Field crews lift a 6.1 kg battery straight out of an aircraft, often with gloves on. This is the grip on top of the pack. Sizes are in mm from the pack lid's top face and the middle of its grip window.

1. The window in the lid is 92 wide and 52 from front to rear. The recess below it has its floor 31 under the lid's top.
2. Two M4 threads lie under the lid, at 54 left and right, 10 behind the window's middle. Lid and handle share their screws.
3. Fingers enter from the front and need about 20 of room, in front of the grip and under it.
4. Someone may tug with 200 N while the pack is still locked.
5. Keep it under 15 high over the lid.
6. Rain, sun, chemicals on gloves. 200 a year.

The grip is a bar across the window, screwed down at both ends. A flat strip would cut into the hand, so a second, narrower bar hangs into the window and makes the section 11 deep.

The strip is 122 × 26 × 6. The lower bar is 78 × 20 × 5, which leaves 7 to each end of the window. Fingers have 23 in front of the grip and 26 below it.

With 200 N in the middle of the 108 between screws, the moment is 5.4 N m. On 20 × 11 that is 13 MPa, against some 45 for PA12. Where the lower bar ends, the strip alone has 10 MPa.

The strip's edges are rounded by 2, top and bottom. Its lower edges stand out 3 past the lower bar, just where the fingers close round it, and would press into them if left square. A gloved hand is wider than the lower bar's 78, so the outer fingers press on its ends. Its bottom edges are therefore rounded by 2 all round, and its upright corners by 5. The screw heads sit in recesses 2 deep. Sintered nylon gives these roundings without a mould.

The model, in CadQuery:

```python
"""Battery handle. The origin is on the lid's top face, 10 behind the middle of the grip window, with y to the rear. HANDLE_Y is from the pack's middle."""

import cadquery as cq

CLEAR = {3: 3.4, 4: 4.5, 5: 5.5, 6: 6.6}
GRIP_WINDOW = (92, 52)
HANDLE, HANDLE_Y, HANDLE_SCREW = (122, 26, 6), 24, 54
ON_FLOOR = (True, True, False)

HANDLE_SCREWS = [(side * HANDLE_SCREW, HANDLE_Y) for side in (1, -1)]

grip = (
    cq.Workplane("XY", origin=(0, 0, -5))
    .box(GRIP_WINDOW[0] - 14, HANDLE[1] - 6, 6, centered=ON_FLOOR)
    .edges("|Z")
    .fillet(5)
    .faces("<Z")
    .edges()
    .fillet(2)  # the ends too, where the outer fingers press
)

handle = (
    cq.Workplane("XY")
    .box(*HANDLE, centered=ON_FLOOR)
    .edges("|Z")
    .fillet(5)
    .faces("<Z or >Z")
    .edges()
    .fillet(2)
    .union(grip)
    .faces(">Z")
    .workplane(origin=(0, 0, HANDLE[2]))
    .pushPoints([(x, 0) for x, _ in HANDLE_SCREWS])
    .cboreHole(CLEAR[4], 8.5, 2)
)

result = handle
```
